- In each joint of a robot arm, clamps the gear's wave generator onto the hollow motor shaft and gives the grease seal a surface to run on.
- Datum: front face of the wave generator's hub, 23 mm across with a 14 mm bore.
- Shaft: thread M13 × 0.5, ending 4.2 mm in front of the datum. A flat on the shaft carries the torque.
- Seal: for a 15 mm shaft, 21 mm outside, from 1.5 to 4.5 mm in front of the datum, with its lip near the middle, 14.2 mm across when free. It turns with the slow output.
- Around the clamped end there is a 21 mm bore, starting 1 mm in front of the datum.
- Speed up to 2,000 rev/min; axial thrust up to 70 N; gear grease.
- It must come off with a spanner, without heat.
- 300 a year.

A seal lip at 2,000 rev/min runs at π × 0.015 × 33 = 1.6 m/s, so it needs a smooth, hard-wearing surface. That rules out aluminium. The nut is turned from 42CrMo4, tapped M13 × 0.5, and its 15 mm collar is plunge-ground.

Between thread and collar only 1 mm of wall is left, which the fine 0.5 mm pitch allows. The nut is 4.2 mm high, flush with the shaft's end. That gives about seven threads for a 70 N thrust and carries the collar past the seal's lip.

The clamping face is a flange of 19 mm, 1.2 mm thick. It ends 0.3 mm short of the seal and turns freely in the 21 mm bore. Two flats, 17 mm apart, are milled on it for a thin spanner; they don't touch the 15 mm collar. The front edge of the collar has a chamfer of 0.6 mm. It starts at 13.8 mm, inside the free lip's 14.2 mm; a chamfer of 0.2 mm would start at 14.6 mm, and so the lip would meet the edge and could be cut as the seal slides on. At the front face 0.4 mm of wall is left round the thread, and the collar keeps its full 15 mm up to 3.6 mm in front of the datum, still past the lip.

The model, in OpenSCAD:

```openscad
// Wave generator nut.

$fn = 96;

INNER_SEAL = [15, 21, 3];
NUT_D = 13;
NUT_PITCH = 0.5;
NUT_H = 4.2;
NUT_FLANGE_D = 19;
NUT_FLANGE_T = 1.2;
NUT_FLATS = 17;
eps = 0.01;

// Zero on its seat. Its ground collar runs in the gear's inner seal, which keeps the grease out of the hollow shaft.
module nut_profile() {
    bore = NUT_D / 2;
    land = INNER_SEAL[0] / 2;
    flange = NUT_FLANGE_D / 2;
    // The collar's chamfer starts inside the seal's free lip, which is 14.2 across.
    chamfer = 0.6;

    polygon([
        [bore, NUT_H],
        [land - chamfer, NUT_H],
        [land, NUT_H - chamfer],
        [land, NUT_FLANGE_T],
        [flange, NUT_FLANGE_T],
        [flange, 0],
        [bore + NUT_PITCH, 0],
        [bore, NUT_PITCH]
    ]);
}

module wave_nut() {
    intersection() {
        rotate_extrude() nut_profile();
        translate([-NUT_FLATS / 2, -NUT_FLANGE_D, -eps])
            cube([NUT_FLATS, 2 * NUT_FLANGE_D, NUT_H + 2 * eps]);
    }
}

wave_nut();
```
